This piece closes the moving end of a vacuum bellows and passes the push of an air cylinder to a carriage. Count z from the bellows' end plane toward the carriage. At z = 0 it takes a 0.07 mm diaphragm, 20 mm outside and 10.5 mm inside, by a leak-tight weld. Behind that, on the air side, it joins a rod 9.9 mm in diameter with an M6 thread in its end. At z = 10 a 5 mm cross pin holds the carriage's tongue, 3.8 mm thick, 11 mm wide and ending at z = 4.5; from z = 16.5 on the tongue is 8 mm thick. The channel around it is 22 mm high, and from z = 13 on the head slips between two plates 6 mm either side of its mid-plane. Loads are 1.37 kN pushing and 1.32 kN pulling. 1,000 are needed each year.

Bellows and rod are both round, so the head is turned to 20 mm from 316L bar, which welds cleanly to the bellows, and the fork is milled afterwards.

A solid 20 mm face would draw the heat away from a 0.07 mm diaphragm. A groove 1.25 mm wide, down to 17 mm diameter, leaves a lip only 0.25 mm thick, which melts together with it.

The fork is 8 mm thick, so it clears each plate by 2 mm. Its 4.2 mm slot gives the tongue 0.4 mm of play and starts at z = 4, clear of the tongue's end. That leaves two cheeks of 1.9 mm, on which the pin bears with 1,374/(2 × 1.9 × 5) = 72 MPa. The head ends at z = 15.5, 5.5 mm past the pin's axis and 1 mm short of the tongue's thick part.

Toward the rod, a 3 mm boss matches the rod's diameter for a weld, and an M6 stud centres and holds it. Its 4.6 mm relief carries 1,320/16.6 = 79 MPa.

CAD program (build123d, mm):

```python
"""Stem head. Its fork is no thicker than the carriage, and passes between the plates as they lock."""

from build123d import *

CARRIAGE_T = 8
TAIL_T = 3.8
PIN_X = -69
PIN_D = 5
STEM_D, RUN = 10, 0.05  # RUN comes off each shaft that slides
STEM_COAT = 0.025  # the bellows glides on this PTFE, on its air side
STEM_R = (STEM_D - RUN) / 2 - STEM_COAT
HEAD_X, HEAD_L, HEAD_BOSS, FORK_Z, FORK_GAP = PIN_X - 10, 15.5, 3, 4, TAIL_T + 0.4
BELLOWS_D = 20
LIP_T, LIP_GAP, LIP_ROOT = 0.25, 1.25, 17  # a weld lip for the bellows' end diaphragm
UP = (Align.CENTER, Align.CENTER, Align.MIN)
HEAD_STUD = [(2.3, -13), (3, -12.3), (3, -5), (2.3, -5), (2.3, -HEAD_BOSS), (STEM_R, -HEAD_BOSS), (STEM_R, 0)]  # M6
LIP_GROOVES = [(LIP_T + LIP_GAP / 2, LIP_GAP, LIP_ROOT)]


def turned(*outline, grooves=()):
    """A half section, less its grooves, revolved about z."""
    with BuildPart() as p:
        with BuildSketch(Plane.XZ):
            with BuildLine():
                Polyline(*outline, close=True)
            make_face()
            for z, width, root in grooves:
                with Locations((root / 2, z)):
                    Rectangle(root, width, align=(Align.MIN, Align.CENTER), mode=Mode.SUBTRACT)
        revolve(axis=Axis.Z)
    return p.part


with BuildPart() as p:
    add(turned((0, HEAD_STUD[0][1]), *HEAD_STUD, (BELLOWS_D / 2, 0), (BELLOWS_D / 2, HEAD_L), (0, HEAD_L), grooves=LIP_GROOVES))
    with Locations((0, 0, FORK_Z)):
        Box(BELLOWS_D, FORK_GAP, HEAD_L, align=UP, mode=Mode.SUBTRACT)
        with GridLocations(0, 2 * CARRIAGE_T, 1, 2):
            Box(BELLOWS_D, CARRIAGE_T, HEAD_L, align=UP, mode=Mode.SUBTRACT)
    with Locations(Pos(0, 0, PIN_X - HEAD_X) * Rot(90, 0, 0)):
        Hole(PIN_D / 2)

result = p.part
```
